Datum: the knuckle axis of a powered finger; x along the finger, z toward its back.
- Job: join gearmotor, worm and finger housing, and turn about the knuckle.
- Knuckle: 4 mm spindle in two pressed bushes, 6 mm outside and 2.5 long. Between them stands a fixed stem 7.2 wide.
- Worm: upright at x = -13, 9.8 across, 6.5 long, in one piece with journals that reach from z = -7.8 to z = 9, and with a neck above them for a mitre gear. Bushes: 4.6 outside, 3.6 long, flanges 7 × 0.5. Thrust washers 0.5.
- Gearhead: 10 mm body, M6 × 0.5 nose 2.3 long, face at x = -4.4, z = 15.
- Worm wheel: fixed in the stem about the knuckle axis, 19.7 across, 4.5 wide.
- Mitre gears: 8.7 across. The worm's has its back at z = 9, the gearhead's at x = -7.
- Housing: cheeks 12.6 apart, held by M2 screws at (6, 6.5) and (-5.2, 4.5) on both sides. Above them a round-topped room, 11.2 wide about the gearhead's axis, ends in a shoulder that seats on the carrier at x = -4.4 and presses it rearward with the tendon's pull, 266 N.
- End stops: fixed faces at z = -8 and x = -8 in the open finger's axes, met when open and after 90 degrees.
- Load: 565 N along the worm, 206 N pushing it rearward.
- Sweat, thin grease. 450 a year.

The worm is 9.8 mm across and in one piece with its journals, so it cannot go into closed holes. I give the carrier two ledges with forks that open to the rear. The worm slides in with its bushes, and a hardened 2 mm cross dowel behind each bush shuts the fork. The 565 N act 4.2 mm off the worm's axis and tilt it, so one dowel may take 206 / 2 + 565 × 4.2 / 12.2 = 298 N. Across the fork's 4.6 mm that bends it with 298 × 4.6 / 4 / 0.785 = 436 MPa, which a hardened dowel bears. The ledges' faces stand 8.6 mm apart: worm, two washers, two flanges and 0.1 of end play.

Two lugs, 2.5 mm thick, stand 7.4 mm apart and clear the stem by 0.1 a side. The overall width of 12.4 fits between the cheeks. A 2.5 mm wall takes the gearhead's nose. The flat underside at z = -8 serves as the stop at both ends of travel.

Bush seats, knuckle bore and motor thread must agree closely, so the part is milled from 7075-T6, with both bush seats bored in line. Hard anodising protects it against sweat and wear. A layer of 25 µm takes about 25 µm off a bore's diameter, so the bores, and the forks that the bushes slide in by, are cut that much larger; the threads are plugged, and sealed later by threadlocker.

The part in OpenSCAD (millimetres):

```openscad
// Worm carrier. A wall for the gearhead, two lugs that turn on the spindle, and two forked ledges that the worm slides into with its bushes.

$fn = 96;
eps = 0.01;

WORM_L = 6.5;
WORM_X = -13;
MOTOR_X = -4.4;
MOTOR_Z = 15;
NOSE_D = 6;
KEEPER_D = 2;
BUSH_D = 4.6;
BUSH_L = 3.6;
FLANGE_T = 0.5;
SHIM_T = 0.5;
END_PLAY = 0.1;
LEDGE = WORM_L / 2 + SHIM_T + FLANGE_T + END_PLAY / 2;  // the ledges' inner faces
KEEPERS = [for (side = [1, -1]) [WORM_X - (BUSH_D + KEEPER_D) / 2, side * (LEDGE + BUSH_L / 2)]];  // a dowel closes the fork behind each bush
CARRIER_W = 12.4;
CARRIER_REAR = -18.2;
CARRIER_FRONT = 9.5;
CARRIER_BOTTOM = -8;
CARRIER_DECK = 8.8;
CARRIER_WALL = 2.5;
WALL_W = 11;
WORM_ROOM = -7.8;
CARRIER_TOP = MOTOR_Z + WALL_W / 2;
CUTTER_R = 1.6;
SLOT_R = 2.1;
CARRIER = [
    [CARRIER_REAR, CARRIER_BOTTOM],
    [CARRIER_FRONT, CARRIER_BOTTOM, 0.5],
    [CARRIER_FRONT, CARRIER_DECK, 2.3],
    [MOTOR_X, CARRIER_DECK, CUTTER_R],
    [MOTOR_X, CARRIER_TOP],
    [MOTOR_X - CARRIER_WALL, CARRIER_TOP],
    [MOTOR_X - CARRIER_WALL, CARRIER_DECK, CUTTER_R],
    [CARRIER_REAR, CARRIER_DECK, 2],
    [CARRIER_REAR, LEDGE],
    [WORM_ROOM, LEDGE, CUTTER_R],
    [WORM_ROOM, -LEDGE, CUTTER_R],
    [CARRIER_REAR, -LEDGE]
];
SLOT_W = 7.4;
SLOT_STEPS = [[-6.2, 10.2], [-9.1, 8]];  // room for the wheel: floor x and top z of each step
MOTOR_SEAT_D = 10.2;
LUG_SCREWS = [[6, 6.5], [-5.2, 4.5]];
LUG_BUSH_D = 6;

function xy(p) = [p[0], p[1]];
function unit(v) = v / norm(v);

// The points of one corner: the corner itself, or its arc if it has a radius.
function corner(before, here, after) =
    len(here) < 3 ? [xy(here)] :
    let (
        p = xy(here),
        r = here[2],
        a = unit(xy(before) - p),
        b = unit(xy(after) - p),
        half = acos(a * b) / 2,
        inward = unit(a + b),
        centre = p + inward * r / sin(half),
        middle = atan2(-inward[1], -inward[0]),
        turn = -sign(cross(a, b)) * (90 - half),
        steps = max(1, round($fn * (90 - half) / 180))
    )
    [for (i = [0:steps])
        let (angle = middle + turn * (2 * i / steps - 1))
        centre + r * [cos(angle), sin(angle)]];

// A polygon whose corners may have a radius.
module outline(points) {
    n = len(points);
    polygon([for (i = [0:n - 1])
        each corner(points[(i + n - 1) % n], points[i], points[(i + 1) % n])]);
}

// A section that is rounded above.
module arch(width, bottom, top, r) {
    hull() {
        translate([-width / 2, bottom])
            square([width, top - r - bottom]);
        for (side = [1, -1])
            translate([side * (width / 2 - r), top - r])
                circle(r);
    }
}

// A rod along x from a to b, at height z.
module rod(d, a, b, z) {
    translate([a, 0, z])
        rotate([0, 90, 0])
            cylinder(d = d, h = b - a);
}

// A pin along y, through the whole width.
module across(d, spot) {
    translate([spot[0], 0, spot[1]])
        rotate([90, 0, 0])
            cylinder(d = d, h = CARRIER_W + 2 * eps, center = true);
}

module body() {
    intersection() {
        rotate([90, 0, 0])
            linear_extrude(height = CARRIER_W, center = true)
                outline(CARRIER);
        rotate([90, 0, 90])
            linear_extrude(height = 40, center = true)
                union() {
                    translate([-CARRIER_W / 2 - 1, CARRIER_BOTTOM - 1])
                        square([CARRIER_W + 2, CARRIER_DECK - CARRIER_BOTTOM + 1]);
                    arch(WALL_W, 0, CARRIER_TOP, WALL_W / 2);
                }
    }
}

difference() {
    body();

    for (step = SLOT_STEPS)
        translate([step[0], 0, 0])
            rotate([90, 0, 90])
                linear_extrude(height = 20)
                    arch(SLOT_W, CARRIER_BOTTOM - eps, step[1], SLOT_R);

    rod(MOTOR_SEAT_D, MOTOR_X, CARRIER_FRONT, MOTOR_Z);
    rod(NOSE_D, MOTOR_X - CARRIER_WALL - eps, MOTOR_X + eps, MOTOR_Z);  // M6 x 0.5

    // the forks
    translate([0, 0, CARRIER_BOTTOM - eps])
        linear_extrude(height = CARRIER_DECK - CARRIER_BOTTOM + 2 * eps)
            hull() {
                translate([WORM_X, 0])
                    circle(d = BUSH_D);
                translate([CARRIER_REAR - eps, -BUSH_D / 2])
                    square([WORM_X - CARRIER_REAR + eps, BUSH_D]);
            }

    across(LUG_BUSH_D, [0, 0]);
    for (spot = KEEPERS)
        across(KEEPER_D, spot);
    for (spot = LUG_SCREWS)
        across(2, spot);  // M2
}
```
